The back wall of a rover's electronics body, five a year. It closes the body against sand and carries the switchgear.

Datum: body centreline at rocker-axis height; y left, z up.

- It fits between side sheets 337 mm apart, from z = −128.5 to 117.
- Frame threads, M4: y = ±162.5 at z = −101.75, −53.75, −5.75, 42.25 and 90.25; y = ±40 and ±120 at z = −122.5 and 111.
- A battery, 168.5 × 87.5 mm with its fittings, passes through at (20, −54). Its cover needs M4 threads there at (±96, ±56) and (0, ±56) from that centre.
- A hanger needs M4 threads at (−128, 16) and (−128, −64).
- Snap-in switch, 37 × 21, at (−70, 60); meter, 45 × 26, at (10, 60).
- Cable gland, 20 mm, at (−20, 26); charge socket, 12 mm, at (110, 26).

The frame carries the main loads.

The frame takes the loads, so this wall can be thin sheet: 1.5 mm 5052-H32, laser-cut in one pass with all its openings, then anodised. Five a year would never repay a punch tool.

The battery opening is 176 × 96 mm, which leaves about 4 mm round the pack and its fittings. Its corners have a 4 mm radius, so cracks have no sharp place to start. The cover's screws then sit 8 mm outside the edge, leaving a flat land for a seal.

A 1.5 mm sheet is too thin to tap for M4. The eight threads for cover and hanger are therefore pressed-in nuts, in 5.4 mm holes. The eighteen frame screws have 4.5 mm clearance holes. Gland and socket get 0.4 mm of play; switch and meter openings are cut to their stated size, so that the clips hold.

The outline has play too. At 337 × 245.5 mm it would fill its room exactly, and a sheet cut 0.1 mm over would bind. So 0.2 mm comes off each edge, which gives 336.6 × 245.1 mm; the frame behind covers the gap.

The part in build123d (millimetres):

```python
"""Rear panel, laid flat: x is the brief's y (left), y is its z (up), and the thickness runs forward, into the body."""

import math
from collections import namedtuple
from build123d import *

PITCHES = {2.5: 0.45, 3: 0.5, 4: 0.7, 5: 0.8, 6: 1, 12: 1.5, 16: 1.5, 20: 1.5}
CLEAR = {2.5: 2.9, 3: 3.4, 4: 4.5, 5: 5.5, 6: 6.6}
BODY_W = 340
BODY_BOTTOM = -130
DECK_Z = 120
PANEL_T = 1.5
DECK_T = 3
RAIL = 12
PANEL_CORNER = 2
PANEL_PLAY = 0.2  # comes off each edge, so that a sheet cut slightly over size still goes in
RAIL_Y = BODY_W / 2 - PANEL_T - RAIL / 2
RAIL_ZS = (BODY_BOTTOM + PANEL_T + RAIL / 2, DECK_Z - DECK_T - RAIL / 2)
WALL_Z, WALL_H = sum(RAIL_ZS) / 2, RAIL_ZS[1] - RAIL_ZS[0] + RAIL
POST_END_SCREWS = (-96, -48, 0, 48, 96)
CROSS_WALL_SCREWS = (-120, -40, 40, 120)
HANGER_AT = (-128, -24)
HANGER_SCREWS = 80
HATCH_AT = (20, -54)
HATCH_OPENING = (176, 96)
HATCH_SCREWS = (192, 112)
CLINCH_HOLE = 5.4
SWITCH_AT = (-70, 60)
SWITCH_CUT = (37, 21)
METER_AT = (10, 60)
METER_CUT = (45, 26)
REAR_GLAND = (-20, 26)
CHARGE_AT = (110, 26)
CHARGE_D = 12
Turned = namedtuple("Turned", "outside bore")


def polar(r, angle):
    return Vector(r * math.cos(math.radians(angle)), r * math.sin(math.radians(angle)))


def half_section(shape):
    """The face that is revolved about Z; without a bore it reaches the axis."""
    inside = shape.bore or [(0, shape.outside[0][1]), (0, shape.outside[-1][1])]
    return Face(Wire.make_polygon([(d / 2, 0, z) for d, z in (*shape.outside, *inside[::-1])]))


def ring_of(pcd, count, z=0.0, first=45):
    return [Pos(polar(pcd / 2, first + 360 * k / count)) * Pos(0, 0, z) for k in range(count)]


def grid_of(dx, dy, z=0.0):
    return [Pos(x, y, z) for x in (-dx / 2, dx / 2) for y in (-dy / 2, dy / 2)]


def drill(*patterns):
    """Cuts the patterns into the part that is being built; each hole runs down its place's z."""
    for p in patterns:
        core = p.d - PITCHES[p.d] if 0 < p.thread < p.depth else p.d
        mouth = [(p.sink, 1), (p.sink, 0), (p.d, (p.d - p.sink) / 2)] if p.sink else [(p.d, 1)]
        thread = [(p.d, -p.thread), (core, -p.thread)] * (core < p.d)
        cutter = Solid.revolve(half_section(Turned([*mouth, *thread, (core, -p.depth)], [(0, 1), (0, -p.depth - 0.3 * core)])), 360, Axis.Z)
        with Locations(*p.places):
            add(cutter, mode=Mode.SUBTRACT)


def pierced(outline, *holes):
    """A flat outline less round holes, given as (diameter, places)."""
    with BuildSketch() as sketch:
        add(outline)
        for d, places in holes:
            with Locations(*places):
                Circle(d / 2, mode=Mode.SUBTRACT)
    return sketch.sketch


def panel(x0, x1, y0, y1, corner=PANEL_CORNER):
    with BuildSketch() as sketch:
        with Locations(((x0 + x1) / 2, (y0 + y1) / 2)):
            RectangleRounded(x1 - x0, y1 - y0, corner)
    return sketch.sketch


def centred(size, corner=PANEL_CORNER, less=0.0):
    return panel(less - size[0] / 2, size[0] / 2 - less, less - size[1] / 2, size[1] / 2 - less, corner)


def plate_part(outline, thickness, *patterns):
    with BuildPart() as part:
        extrude(outline, thickness, dir=(0, 0, 1))
        drill(*patterns)
    return part.part


END_POST_HOLES = [Pos(y, WALL_Z + z) for y in (-RAIL_Y, RAIL_Y) for z in POST_END_SCREWS]
END_RAIL_HOLES = [Pos(y, z) for y in CROSS_WALL_SCREWS for z in RAIL_ZS]
END_HOLES = END_POST_HOLES + END_RAIL_HOLES


def moved_to(point, places):
    return [Pos(*point) * place for place in places]


HANGER_HOLES = moved_to(HANGER_AT, ring_of(HANGER_SCREWS, 2, first=90))
HATCH_HOLES = grid_of(*HATCH_SCREWS) + ring_of(HATCH_SCREWS[1], 2, first=90)
REAR_NUTS = HANGER_HOLES + moved_to(HATCH_AT, HATCH_HOLES)


def end_face(less=0.0):
    return Pos(0, WALL_Z) * centred((BODY_W - 2 * PANEL_T, WALL_H), less=less)


def end_blank():
    return pierced(end_face(PANEL_PLAY), (CLEAR[4], END_HOLES))


def rear_outline():
    with BuildSketch() as sketch:
        add(pierced(end_blank(), (20.4, [REAR_GLAND]), (CHARGE_D + 0.4, [CHARGE_AT]), (CLINCH_HOLE, REAR_NUTS)))
        add(Pos(*HATCH_AT) * centred(HATCH_OPENING, 4), mode=Mode.SUBTRACT)
        for at, cut in ((SWITCH_AT, SWITCH_CUT), (METER_AT, METER_CUT)):
            with Locations(at):
                Rectangle(*cut, mode=Mode.SUBTRACT)
    return sketch.sketch


result = plate_part(rear_outline(), PANEL_T)
```
